Long side member of a gantry carriage. All positions are measured from the end that faces the neighbouring carriage.
- Two pillow blocks stand on top, centred at 377.75 and 822.25. Their feet are 48 wide, with M12 bolts 121 apart.
- Two keepers hang below, centred at 257.75 and 942.25, each on two M10 bolts 40 apart.
- Cross members meet its inner side at 495 and 895. If the mast hits its end stop, each presses down with up to 5 kN.
- The facing end takes the bumper, 680 from the mast's axis, which lies at 680.
- Four per machine, 120 a year; wet and dusty.

The pillow blocks above and the keepers below bolt through this member, so I want flat faces and a straight bolt path. A 50 x 40 x 4 rectangular tube laid flat gives both: between its rounded corners the 50 mm face is flat over 40 mm. A pillow block's foot of 48 overhangs that by 4 on each side, which does no harm: the foot is stiff, and bears to within 1 mm of the side walls.

The worst bending is over the second axle, where a cross member overhangs it by 73 mm: 5,000 × 73 = 0.36 kNm. On a section modulus of about 7.2 cm³ that is 50 MPa, so S235 will do.

The length is 980. The last keeper bolt lies at 962, and the tube runs 18 past it to keep a closed wall round the hole.

It is sawn, then drilled through both walls in a jig: four holes of 13.5 and four of 11. The jig matters because the holes in both sides must match, and the frame isn't machined after welding.

The model, in build123d:

```python
"""Carriage side.

The origin is the tube's middle, 490 from the end that faces the neighbouring carriage; that end lies toward -X, and Z is up.
The constants for places along X count from the mast's axis, 680 from that end.
"""

from collections import namedtuple
from build123d import *

X = Vector(1, 0, 0)
Z = Vector(0, 0, 1)
ORIGIN, CUT = ((0, 0, 0),), Mode.SUBTRACT
Section = namedtuple("Section", "w h wall")  # stock along X has w along Y, along Y w along Z, along Z w along X
Pillow = namedtuple("Pillow", "bore height length pitch width foot boss hole ring ring_ends")
Chain = namedtuple("Chain", "pitch roller inside outside height tooth")


def both(size):
    return (-size, size)


CLEAR = {5: 5.5, 6: 6.6, 8: 9, 10: 11, 12: 13.5, 16: 18}
UCP206 = Pillow(30, 42.9, 165, 121, 48, 17, 82, 17, 42, (-16, 22))
CHAIN_08B = Chain(12.7, 8.51, 7.8, 16, 11.8, 7)
DECK = Section(50, 40, 4)
DECK_X = -80
DECK_ENDS = (-680, 300)
DECK_MIDDLE = sum(DECK_ENDS) / 2
WHEELBASE = 35 * CHAIN_08B.pitch
DRIVE_AXLE_X, IDLE_AXLE_X = DECK_X - WHEELBASE / 2, DECK_X + WHEELBASE / 2
PILLOW_BOLTS = [axle + x for axle in (DRIVE_AXLE_X, IDLE_AXLE_X) for x in both(UCP206.pitch / 2)]
KEEPERS_X = (DRIVE_AXLE_X - 120, IDLE_AXLE_X + 120)
KEEPER_BOLT = 20


def at(point=(0, 0, 0), z=Z, x=None):
    """The place whose own Z points along z and whose own X along x (if left out: upward, or along X where z is vertical)."""
    return Location(Plane(point, x_dir=x if x is not None else X if abs(z.Z) > 0.9 else Z, z_dir=z))


def corner_radius(tube):
    return tube.wall + 1


def box_section(tube, plane=Plane.XY, corner=None):
    corner = corner or corner_radius(tube)
    with BuildSketch(plane) as section:
        RectangleRounded(tube.w, tube.h, corner)
        RectangleRounded(tube.w - 2 * tube.wall, tube.h - 2 * tube.wall, corner - tube.wall, mode=CUT)
    return section.sketch


def boss(d, start, end, way=Z, points=ORIGIN, mode=Mode.ADD):
    with Locations(*(at(Vector(p) + way * ((start + end) / 2), way) for p in points)):
        Cylinder(d / 2, abs(end - start), mode=mode)


def holes(d, points, way=Z, depth=None):
    """Holes from the points along way; without a depth they go right through."""
    boss(d, 0 if depth else -300, depth or 300, way, points, CUT)


with BuildPart() as side:
    extrude(box_section(DECK, Plane.YZ), DECK_ENDS[1] - DECK_MIDDLE, both=True)
    holes(CLEAR[12], [(x - DECK_MIDDLE, 0, 0) for x in PILLOW_BOLTS])
    holes(CLEAR[10], [(x + u - DECK_MIDDLE, 0, 0) for x in KEEPERS_X for u in both(KEEPER_BOLT)])

result = side.part
```
